Owners of a floor robot pull its side brushes off to clear hair, so the hub must go on and come off by hand. The brush sweeps a 98 mm circle with bought nylon tufts 2.4 mm thick. With the floor as z = 0, an acetal hexagon post, 4 mm across flats, points down to z = 4.6; above a slope that starts at z = 7.0 it has a round neck of 3.3 mm from z = 7.9 to 9.1, where a 5.6 mm shoulder begins. The hub turns in a recess 45 mm wide with its roof at z = 9.9. Sweeping takes 3 mN·m at 175 rpm. The order is for 400,000 hubs a year, two to a robot.

The hexagon carries the torque, so the snap only has to hold the hub up. Two fingers of the socket, freed by slits, carry beads that spring about 0.3 mm over the post and close round its neck. The neck's slope lets them ride off again when pulled.

The fingers are short, and 1.49 mm thick at the root: 1.5 × 1.49 × 0.27 / 3.85² gives about 4.1% strain. PP stands that repeatedly, while ABS is limited to about 2%.

The hub is a dished cap, 28 mm across, from z = 1.6 to 9.1, which leaves 0.8 mm under the roof. Six ribs inside give the tufts material to sit in. Their holes, 2.4 mm and 4.5 mm deep, slope 19° down toward the floor. They are drilled after moulding, since six sloping side cores would complicate the tool. The beads need a two-stage core that frees the fingers first.

The model, in FreeCAD:

```python
"""Brush hub."""

import FreeCAD as App
import Part
from FreeCAD import Vector
import math

DRAFT, FINE = 1, 0.6  # degrees on walls and bosses, and on ribs and bores
BRUSH_HUB_D, BRUSH_RING_D, BRUSH_DISH_D, BRUSH_LOW, BRUSH_TOP = 28, 21.5, 17.5, 1.6, 9.1
TUFTS, TUFT_D, TUFT_Z, TUFT_SLOPE = 6, 2.4, 5.4, 19
TUFT_DEPTH = 4.5
POST_AF = 4
POST_Z = 4.2
POST_NECK_Z = 7.9
BEAD = 0.32

ORIGIN, Z_AXIS = Vector(0, 0, 0), Vector(0, 0, 1)


def lean(height, angle=DRAFT):
    """What a drafted wall moves sideways over that height."""
    return abs(height) * math.tan(math.radians(angle))


def outline(points):
    """A closed section (radius, height); a third number rounds that corner, but not the last one."""
    corners = [Vector(p[0], 0, p[1]) for p in points]
    edges, last = [], corners[-1]
    for i, (_, _, *radius) in enumerate(points):
        corner = corners[i]
        if radius:
            before = (corners[i - 1] - corner).normalize()
            after = (corners[i + 1] - corner).normalize()
            half = before.getAngle(after) / 2
            reach = radius[0] / math.tan(half)
            start, end = corner + before * reach, corner + after * reach
            middle = corner + (before + after).normalize() * (radius[0] / math.sin(half) - radius[0])
            edges.append(Part.LineSegment(last, start).toShape())
            edges.append(Part.Arc(start, middle, end).toShape())
            last = end
        else:
            edges.append(Part.LineSegment(last, corner).toShape())
            last = corner
    return Part.Face(Part.Wire(edges))


def oblong(width, length, z):
    x, y = width / 2, length / 2
    return Part.makePolygon([Vector(-x, -y, z), Vector(x, -y, z), Vector(x, y, z), Vector(-x, y, z), Vector(-x, -y, z)])


def hexagon(across_flats, z):
    radius = across_flats / 2 / math.cos(math.radians(30))
    corners = [Vector(radius * math.cos(math.radians(a)), radius * math.sin(math.radians(a)), z) for a in range(0, 360, 60)]
    return Part.makePolygon(corners + corners[:1])


def prism(profile, sizes, z0, z1, draft=DRAFT):
    """The profile lies at z0 and is drawn up or down to z1, narrowing by the draft."""
    narrowing = 2 * lean(z1 - z0, draft)
    return Part.makeLoft([profile(*sizes, z0), profile(*[s - narrowing for s in sizes], z1)], True, True)


def spun(points, arc=360):
    """A section (radius, height) turned about z."""
    return outline(points).revolve(ORIGIN, Z_AXIS, arc)


def post(d, z0, z1, draft=DRAFT):
    """Rooted at z0, with diameter d at its free end z1."""
    return Part.makeCone(d / 2 + lean(z1 - z0, draft), d / 2, z1 - z0, Vector(0, 0, z0))


def polar(shape, count):
    """Copies of the shape, evenly spaced about z."""
    return [shape.rotated(ORIGIN, Z_AXIS, i * 360 / count) for i in range(count)]


def brush_hub_blank():
    """As moulded: a dished cap with a hexagon socket, and a rib for each tuft."""
    r, ring, dish = BRUSH_HUB_D / 2, BRUSH_RING_D / 2, BRUSH_DISH_D / 2
    dish_z, brim_z, flat = BRUSH_LOW + 0.8, BRUSH_LOW + 1.4, POST_AF / 2 + 0.03
    hub = spun([(0, dish_z + 0.4), (1.2, dish_z + 0.4), (1.6, dish_z), (dish - 1, dish_z, 1), (dish, BRUSH_LOW, 0.6), (ring - 0.6, BRUSH_LOW, 0.8), (ring + 0.3, brim_z), (r - 0.1, brim_z, 0.7), (r, BRUSH_TOP),
                (r - 1.4, BRUSH_TOP), (r - 1.5, brim_z + 1.4), (ring - 0.5, brim_z + 1.4), (ring - 1, POST_Z - 0.2), (0, POST_Z - 0.2)])
    rib = prism(oblong, (5.4, TUFT_D + 1.6), POST_Z - 0.3, BRUSH_TOP).translated(Vector(r - 3.4, 0, 0))
    hub = hub.fuse([post(POST_AF + 2.8, POST_Z - 0.2, BRUSH_TOP)] + polar(rib, TUFTS)).removeSplitter()
    hub = hub.cut(prism(hexagon, (POST_AF + 0.1,), BRUSH_TOP, POST_Z - 0.2, FINE))
    beads = []
    for side in (-1, 1):  # beads, each on a finger between two slits
        bead = [(flat + 0.1, POST_NECK_Z - 0.45), (flat - BEAD, POST_NECK_Z - 0.05), (flat - BEAD, BRUSH_TOP - 0.6), (flat + 0.1, BRUSH_TOP)]
        profile = Part.makePolygon([Vector(-0.9, side * y, z) for y, z in bead + bead[:1]])
        beads.append(Part.Face(profile).extrude(Vector(1.8, 0, 0)))
    hub = hub.fuse(beads).removeSplitter()
    slit = prism(oblong, (POST_AF + 5, 1.1), BRUSH_TOP, POST_Z - 0.2, FINE)
    return hub.cut([slit.rotated(ORIGIN, Z_AXIS, angle) for angle in (60, 120)]).removeSplitter()


slope = math.radians(TUFT_SLOPE)
outward = Vector(math.cos(slope), 0, -math.sin(slope))
tuft = Part.makeCylinder(TUFT_D / 2, TUFT_DEPTH + 1, Vector(BRUSH_HUB_D / 2, 0, TUFT_Z) + outward, outward * -1)

result = brush_hub_blank().cut(polar(tuft, TUFTS)).removeSplitter()
Part.show(result)
```
